The operator steers a hanging manipulator by a handlebar that swings up and down about a cross pin. This part holds the bar at the chosen height.

From the pin's axis:
- Pin: 16 mm, shared with two outer supports that must line up with this part.
- The bar swings 108°, starting 12° to the rear of upright and going down. Steps no coarser than 20°.
- A sprung 12 mm rod in the bar points at the pin. Its tip rests at 72 mm radius and draws back to 82 mm.
- The rod's guide block sweeps round at 91 mm radius.
- The bar must not swing past either end, even with the rod drawn back.
- The part is carried by a horizontal steel plate, 15 mm thick, that ends 28 mm in front of the axis, level with it.
- Worst case: 800 N on grips at 425 mm.

Seven notches 18° apart cover 108° in steps under 20°. They are cut 12.8 mm wide into an 80 mm radius, down to 72 mm, so the rod engages 8 mm deep and clears the rim by 2 mm when drawn back.

Beyond the first and last notch, horns rise to about 88 mm. The drawn rod still meets them, so they are the end stops, and they stay inside the guide block's 91 mm sweep.

On the notch, 800 N becomes 800 x 425/76 = 4.5 kN. The tooth between two notches is about 9.9 mm wide at its root and 10 mm thick, and bends with roughly 110 MPa. S235 is enough for the teeth.

The horns are wider than the teeth, because the drawn rod meets them further out. It does so at about 84 mm, so 800 N becomes 800 x 425/84 = 4.0 kN, 12 mm above the notch's floor. With HORN_W at 13 mm, the lower horn, the slimmer of the two, is 14.7 mm wide at that floor and bends with about 136 MPa, against a yield of 235 MPa, so S235 is enough for the horns too. With HORN_W at 9 mm it would be 11.2 mm wide and bend with about 230 MPa: no reserve for an end stop.

A fork 45 mm long straddles the 15 mm plate with 0.6 mm of play and is welded along both faces, which resists the turning moment better than a butt joint.

The outline is laser-cut. The 16.25 mm pivot hole is reamed after welding, in line with the outer supports.

The model, in build123d:

```python
"""Sector, drawn lying flat: the pin's axis is z, x points to the front and y up."""

from functools import cache
from math import cos, radians, sin
from build123d import *

LEAN = 12
ROOT_BOTTOM = -87
DECK_T = 15
PIVOT = (-268, 0, ROOT_BOTTOM + DECK_T / 2)
TONGUE_END = -240
EAR_T = 10
EAR_R = 20
PIVOT_D = 16
PIVOT_PLAY = 0.25
SECTOR_R, NOTCH_R, HORN_R, HORN_W, NOTCH_PITCH, NOTCHES = 80, 72, 86, 13, 18, 7
SECTOR_FORK = 45  # reaches over the tongue, and is welded along both its faces
LATCH_D = 12
CUT = Mode.SUBTRACT


def polar(r, angle):
    return Vector(r * cos(radians(angle)), r * sin(radians(angle)))


def holes(d, points):
    with Locations(*points):
        Circle(d / 2, mode=CUT)


def outline(*points, mode=Mode.ADD):
    """A polygon, whichever way round its corners are listed."""
    points = [Vector(p) for p in points]
    turn = sum(a.cross(b).Z for a, b in zip(points, points[1:] + points[:1]))
    Polygon(*(points if turn > 0 else points[::-1]), align=None, mode=mode)


@cache
def make_sector():
    first, last, back = 90 + LEAN, 90 + LEAN + NOTCH_PITCH * (NOTCHES - 1), TONGUE_END - PIVOT[0]
    notch = LATCH_D + 0.8
    with BuildPart() as sector:
        with BuildSketch():
            Circle(SECTOR_R)
            outline((0, 0), *[polar(3 * SECTOR_R, a) for a in (first, (first + last) / 2, last)], mode=Mode.INTERSECT)
            horns = [polar(HORN_R, a) + polar(notch / 2 + HORN_W, a + turn) for a, turn in ((first, -90), (last, 90))]
            outline((back, EAR_R), horns[0], polar(HORN_R, first), (0, 0), polar(HORN_R, last), horns[1], (back, -EAR_R))
            with Locations((back + SECTOR_FORK / 2, 0)):
                Rectangle(SECTOR_FORK, 2 * EAR_R)
                Rectangle(SECTOR_FORK, DECK_T + 0.6, mode=CUT)
            with PolarLocations(NOTCH_R + 15, NOTCHES, first, NOTCH_PITCH * NOTCHES):
                Rectangle(30, notch, mode=CUT)
            holes(PIVOT_D + PIVOT_PLAY, [(0, 0)])
        extrude(amount=EAR_T)
    return sector.part


result = make_sector()
```
